- Moving member of a spring-closed, magnet-opened brake in a robot joint.
- Datum: the face toward the magnet. It travels 0.2 mm along the axis and must not turn.
- Magnet: inner pole 32 to 37 mm across, coil groove to 49 mm, outer pole beyond.
- Six springs push on that face with 46 N in all, on a 57 mm circle, every 60° from 30°.
- Behind, at z 1.5, a friction disc of 52 mm takes the push. Friction is 0.3.
- Three fixed posts, 4 mm across, on the 57 mm circle at 60°, 180° and 300°.
- A hub with 32 mm corners spins in the middle at 3,000 rpm.
- Cables pass at 0°, 120° and 240°, in rows 12 mm wide, from radius 28 mm outward. The cover round it is 69 mm across.
- 1,500 a year, dry.

It has to carry flux between two poles and rub flat on a disc. That calls for a flat ring of mild steel: laser-cut, ground on both faces and nickel plated. There is nothing to form, and the laser needs no tool.

The ring is 1.5 mm thick and 63 mm across. The 33 mm bore clears the hub's corners by 0.5 mm and still covers most of the inner pole.

Friction tries to turn it with 0.3 × 46 N × 21 mm = 0.29 N m. Three open notches, 4.4 mm wide, pass that to the posts at about 3.4 N each. They leave 0.2 mm a side, so the ring slides freely.

The cable ways are 13 mm wide and stop at radius 27 mm. That keeps 2.5 mm of steel outside the coil groove even there, and full width where the springs press.

The model, in build123d:

```python
"""Armature."""

import math
from build123d import *

WAY_ANGLES = MOTOR_WAY, BRAKE_WAY, SENSOR_WAY = 0, 120, 240
WAY_W = 13
WAY_R = 2
ARMATURE_WAY_FLOOR = 27
BRAKE_PCD = 57
POST_ANGLES = [a + 60 for a in WAY_ANGLES]
ARMATURE_D = 63
ARMATURE_T = 1.5
ARMATURE_BORE = 33
POST_D = 4
POST_PLAY = 0.4


def outline(corners):
    """The (radius, z) points of a section, with its chamfers."""
    plain = [(c[0] / 2, c[1]) for c in corners]
    points = []
    for k, corner in enumerate(corners):
        here = plain[k]
        if len(corner) == 2:
            points.append(here)
            continue
        for other in (plain[k - 1], plain[(k + 1) % len(plain)]):
            part = corner[2] / math.dist(here, other)
            points.append(tuple(a + (b - a) * part for a, b in zip(here, other)))
    return points


def section(corners):
    with BuildSketch(Plane.XZ) as sketch:
        with BuildLine():
            Polyline(outline(corners), close=True)
        make_face()
    return sketch.sketch


def annulus(bore, d, length, z=0, edge=0):
    """The section of a plain ring."""
    return section([(*corner, edge) if edge else corner for corner in ((bore, z), (d, z), (d, z + length), (bore, z + length))])


def around(pcd, angles, z=0):
    """Places on a pitch circle, each with its x pointing outward."""
    return [Rot(0, 0, a) * Pos(pcd / 2, 0, z) for a in angles]


def notches(width, pcd, angles, z=0):
    """Round-bottomed notches from a pitch circle out through the rim."""
    with BuildSketch(Plane.XY.offset(z)) as sketch:
        with Locations(around(pcd + 2 * width, angles)):
            SlotCenterToCenter(2 * width, width)
    return sketch.sketch


def ways(floor):
    """The three cable ways in a rim."""
    with BuildSketch() as sketch:
        with Locations(around(2 * floor + 2 * WAY_W, WAY_ANGLES)):
            RectangleRounded(2 * WAY_W, WAY_W, WAY_R)
    return sketch.sketch


with BuildPart() as part:
    revolve(annulus(ARMATURE_BORE, ARMATURE_D, ARMATURE_T), Axis.Z)
    extrude(ways(ARMATURE_WAY_FLOOR), ARMATURE_T, mode=Mode.SUBTRACT)
    extrude(notches(POST_D + POST_PLAY, BRAKE_PCD, POST_ANGLES), ARMATURE_T, mode=Mode.SUBTRACT)

result = part.part
```
